We need the inner half of a roller row for an omni wheel, 800 a year. Two rows are stacked back to back in each wheel, so this half's back lies on the back of another one, 9.5 mm from the joint plane where it meets its outer half.

From that joint plane and the wheel's axis: a 25.85 mm hub pilot passes through the middle of one row and ends 3.5 mm inside the back of the other. Three M4 bolts pass on a 45 mm circle, 120° apart. The two rows are alike but turned by 60° to each other, which staggers their rollers, so each half needs bolt holes at 60° steps. Midway between them, 2.9 mm thread-forming screws come from the outer half and reach 7.8 mm in; they hold the halves together. Nine steel pins, 3 x 26 mm, lie in the joint plane at 40.75 mm radius, 40° apart, every third one in line with a bolt hole, each with a roller 18.5 mm across on a sleeve 19.6 mm long. The outer half's spoke tips hook over at 44.9 mm radius.

One roller may take 0.8 kN in a drop, shared by both halves. Expect mud and rain.

The back has to be flat, because the next row bears on it. So I put the hollow on the joint side: a ring pocket 7.5 mm deep that leaves 2 mm of back and even walls, which cool without sinking. It is moulded in glass-filled nylon, drafted along the axis, with no slides.

The screws cut their own thread. Their pilots are 2.26 mm at the joint and widen to 2.46 mm at the back, in 6.4 mm bosses with about 2 mm of wall, so no inserts are needed. The bolts pass through 8.3 mm bosses, which carry their clamping force straight from row to row. Ribs of 1.2 mm tie all twelve bosses to the outer wall.

Half beds, 26.8 mm long, take the pins with 0.8 mm of end room. Windows 20 mm wide leave the sleeves 0.4 mm. The spokes end at 44.65 mm, 0.25 mm inside the other half's tips. Pockets in the spokes keep them from being thick lumps.

CAD program (build123d, mm):

```python
"""Wheel core plate."""

import math
from functools import cache
from build123d import *

CLEAR = {2: 2.4, 2.5: 2.9, 3: 3.4, 4: 4.5}
WHEEL_R = 50
ROLLERS = 9
ROLLER_D = 18.5
ROLLER_AT = WHEEL_R - ROLLER_D / 2
PIN_D = 3
PIN_L = 26
TIP_PLAY = 0.25
PIN_PLAY = 0.8
PLATE_T = 9.5
TIP_R = 46.5
TIP_T = 5.7
TIP_CAP = 1.6
WINDOW_W = 20
WINDOW_AT = 31
WHEEL_BORE = 26
RIM_R = 30.5
BOLT_R = 22.5
BOLTS = 6
PLATE_WALL, PLATE_RIB, PLATE_R, DRAFT = 2, 1.2, 0.6, 1
SPOKE_POCKET = (36.2, 43.4, 5.6, 3.2)  # from, to, width, floor
UP = (Align.CENTER, Align.CENTER, Align.MIN)
LEAN = math.tan(math.radians(DRAFT))


def rounded(corners):
    """A face through corners (x, y, radius)."""
    with BuildSketch() as sketch:
        Polygon(*[c[:2] for c in corners], align=None)
        for r in sorted({c[2] for c in corners} - {0}):
            fillet([v for v in sketch.vertices() if any(c[2] == r and math.dist(c[:2], (v.X, v.Y)) < 0.01 for c in corners)], r)
    return sketch.sketch


def section(*points):
    """Half the section of a round piece: points (radius, z)."""
    with BuildSketch(Plane.XZ) as sketch:
        Polygon(*points, align=None)
    return sketch.sketch


def wheel_blank(*outline):
    """A plate without the hollows of its underside: a disc of that section, less the rollers' windows and the spokes' pockets."""
    near, far, width, floor = SPOKE_POCKET
    with BuildPart() as blank:
        revolve(section(*outline), Axis.Z)
        with BuildSketch():
            with PolarLocations(WINDOW_AT, ROLLERS, 180 / ROLLERS):
                RectangleRounded(ROLLER_D, WINDOW_W, PLATE_R, align=(Align.MIN, Align.CENTER))
        extrude(amount=PLATE_T, both=True, taper=-DRAFT, mode=Mode.SUBTRACT)
        with BuildSketch(Plane.XY.offset(floor)):
            with PolarLocations(0, ROLLERS):
                add(rounded([(near, -0.6, 0.5), (far, -width / 2, PLATE_R), (far, width / 2, PLATE_R), (near, 0.6, 0.5)]))
        extrude(amount=PLATE_T - floor, taper=-DRAFT, mode=Mode.SUBTRACT)
    return blank.part


def wheel_hollow(top, bolt_boss, screw_boss):
    """What the core forms: a ring pocket round twelve bosses, and the half beds of the roller pins"""
    depth, inner, outer = top - PLATE_WALL, WHEEL_BORE / 2 + PLATE_WALL, WINDOW_AT - PLATE_WALL
    lean = depth * LEAN
    with BuildPart() as hollow:
        revolve(Plane.XZ * rounded([(inner, 0, 0), (outer, 0, 0), (outer - lean, depth, PLATE_R), (inner + lean, depth, PLATE_R)]), Axis.Z)
        for d, start in ((bolt_boss, 0), (screw_boss, 180 / BOLTS)):
            with PolarLocations(BOLT_R, BOLTS, start):
                Cone(d / 2, d / 2 + lean, depth, align=UP, mode=Mode.SUBTRACT)
            with BuildSketch():
                with PolarLocations(BOLT_R, BOLTS, start):
                    Rectangle(WINDOW_AT - BOLT_R, PLATE_RIB, align=(Align.MIN, Align.CENTER))
            extrude(amount=depth, taper=-DRAFT, mode=Mode.SUBTRACT)
        with PolarLocations(ROLLER_AT, ROLLERS, 180 / ROLLERS):
            Cylinder(PIN_D / 2, PIN_L + PIN_PLAY, rotation=(90, 0, 0))
    return hollow.part


@cache
def core_plate_form():
    bore, tip = WHEEL_BORE / 2, TIP_R - TIP_CAP - TIP_PLAY
    with BuildPart() as plate:
        add(wheel_blank((bore, 0), (tip, 0), (tip - TIP_T * LEAN, TIP_T), (RIM_R, PLATE_T), (bore + PLATE_T * LEAN, PLATE_T)))
        with PolarLocations(BOLT_R, BOLTS):
            Cone(CLEAR[4] / 2, CLEAR[4] / 2 + PLATE_T * LEAN, PLATE_T, align=UP, mode=Mode.SUBTRACT)
        with PolarLocations(BOLT_R, BOLTS, 180 / BOLTS):
            Cone(2.26 / 2, 2.46 / 2, PLATE_T, align=UP, mode=Mode.SUBTRACT)  # pilots of 2.9 mm thread-forming screws
    return plate.part, wheel_hollow(PLATE_T, 8.3, 6.4)


outside, hollow = core_plate_form()
with BuildPart() as plate:
    add(outside)
    add(hollow, mode=Mode.SUBTRACT)

result = plate.part
```
